A cabinet's side, 500 mm wide and 1,800 mm high, needs a removable panel that keeps dripping water out. The roof ends level with the frame, so water runs down over the panel's upper joint.

From the middle of the side, the frame has M6 threads at ±228 mm across, at heights 0 and ±785 mm. On each screw a tube, 16 mm in diameter and 12 mm long, keeps panel and frame apart. A sponge strip, 8 mm wide and 18 mm thick, runs round outside these tubes and must be squeezed to 12 mm.

The panel must stay inside the frame's outline and may stand out 70 mm at most. One fitter hangs it, so it should weigh less than 20 kg. It is earthed through its screws. Rooms reach 35 °C. The yearly need is 300.

I make the panel as a shallow tray of 2 mm DC01, laser cut and folded. The face is 494 x 1,794 mm, 3 mm inside the frame's outline all round.

All four edges are folded back to a depth of 14 mm: 2 mm of sheet and the 12 mm of the squeezed sponge. When the screws are tight on their tubes, the rim just reaches the frame. It shields the sponge from running water and stiffens the long edges between screws 785 mm apart. Its inner face lies 9 mm outside the tubes, enough for the 8 mm strip. The rims meet at the corners with a gap of 0.2 mm. In front of it, at the bends, each corner of the face is notched by 4 x 4 mm. A spot of sponge 2 mm square lies bare there, but the 6 mm of squeezed strip behind it still keep the water out.

The face weighs 0.494 x 1.794 x 2 x 7.85 = 13.9 kg, and the rim adds about 1 kg, so one person can hang it.

Six holes of 6.6 mm take the screws. The panel is powder coated, with bare metal under the screw heads for the earth bond.

The model, in build123d:

```python
"""Side panel, lying on its rim: x runs across the side, y up, from the middle; the outer face is on z = 0."""

import math
from build123d import *

SHEET = 2  # the panel's thickness
CORNER_GAP = 0.2  # between the flanges of a folded corner
CLEAR = {3: 3.4, 4: 4.5, 5: 5.5, 6: 6.6, 8: 9, 10: 11, 12: 13.5}
DEPTH = 500
HEIGHT = 1800
PANEL_GAP, PANEL_D = 3, 14
SIDE_W = DEPTH - 2 * PANEL_GAP
PANEL_H = HEIGHT - 2 * PANEL_GAP
PANEL_SCREW_IN, PANEL_SCREW_Z = 22, (-785, 0, 785)
CENTRE = ((0, 0),)


def span(size, middle=0):
    return middle - size / 2, middle + size / 2


def block(x, y, z, mode=Mode.ADD):
    """A box between the limits x, y and z."""
    with Locations(tuple((a + b) / 2 for a, b in (x, y, z))):
        Box(*(abs(b - a) for a, b in (x, y, z)), mode=mode)


def drill(d, at=CENTRE, plane=Plane.XY, depth=None):
    """Holes square to a plane: through, or to a depth."""
    with Locations(*[plane.location * Pos(*p) for p in at]):
        Hole(d / 2, depth)


def fold(points, t, plane, limits):
    """Sheet of thickness t along a middle line on a plane, bent to an inside radius of t at each corner."""
    line = [Vector(*p) for p in points]
    ways = [(b - a).normalized() for a, b in zip(line, line[1:])]
    pairs = list(zip([ways[0], *ways], [*ways, ways[-1]]))
    mitres = [Vector(-(a + b).Y, (a + b).X) * (t / 2 / (1 + a.dot(b))) for a, b in pairs]
    left, right = ([p + m * s for p, m in zip(line, mitres)] for s in (1, -1))
    with BuildSketch(plane.offset(min(limits))) as section:
        Polygon(*[(p.X, p.Y) for p in right + left[::-1]], align=None)
        for k in range(1, len(line) - 1):
            inner, outer = (left[k], right[k]) if ways[k - 1].cross(ways[k]).Z > 0 else (right[k], left[k])
            fillet(section.vertices().sort_by_distance(inner)[0], t)
            fillet(section.vertices().sort_by_distance(outer)[0], 2 * t)
    extrude(section.sketch, amount=abs(limits[1] - limits[0]), dir=plane.z_dir)


def tray(w, h, t, sides, low, high):
    """A sheet w x h with its face on z = 0. Its two sides, its -y and its +y edge are folded to the heights given; 0 leaves an edge plain."""
    zone = 2 * t
    x, y = span(w - 2 * zone * bool(sides)), (-h / 2 + zone * bool(low), h / 2 - zone * bool(high))
    block(x, y, (-t, 0))
    ear = t - CORNER_GAP  # flanges folded the same way close their corner
    root = lambda height: math.copysign(1.5 * t, height) - t / 2
    for s in (-1, 1) if sides else ():
        fold([(s * (w / 2 - 2 * zone), -t / 2), (s * (w - t) / 2, -t / 2), (s * (w - t) / 2, sides)], t, Plane.XZ, (-y[1], -y[0]))
        block(span(t, s * (w - t) / 2), (y[0] - ear * (sides * low > 0), y[1] + ear * (sides * high > 0)), (root(sides), sides))
    for s, height in ((-1, low), (1, high)):
        if height:
            fold([(s * (h / 2 - 2 * zone), -t / 2), (s * (h - t) / 2, -t / 2), (s * (h - t) / 2, height)], t, Plane.YZ, x)
            block(span(x[1] - x[0] + 2 * ear * (sides * height > 0)), span(t, s * (h - t) / 2), (root(height), height))


SIDE_SCREWS = [(s * (DEPTH / 2 - PANEL_SCREW_IN), z) for s in (-1, 1) for z in PANEL_SCREW_Z]
width = SIDE_W
screws = SIDE_SCREWS

with BuildPart() as part:
    tray(width, PANEL_H, SHEET, -PANEL_D, -PANEL_D, -PANEL_D)
    drill(CLEAR[6], screws)

result = part.part
```
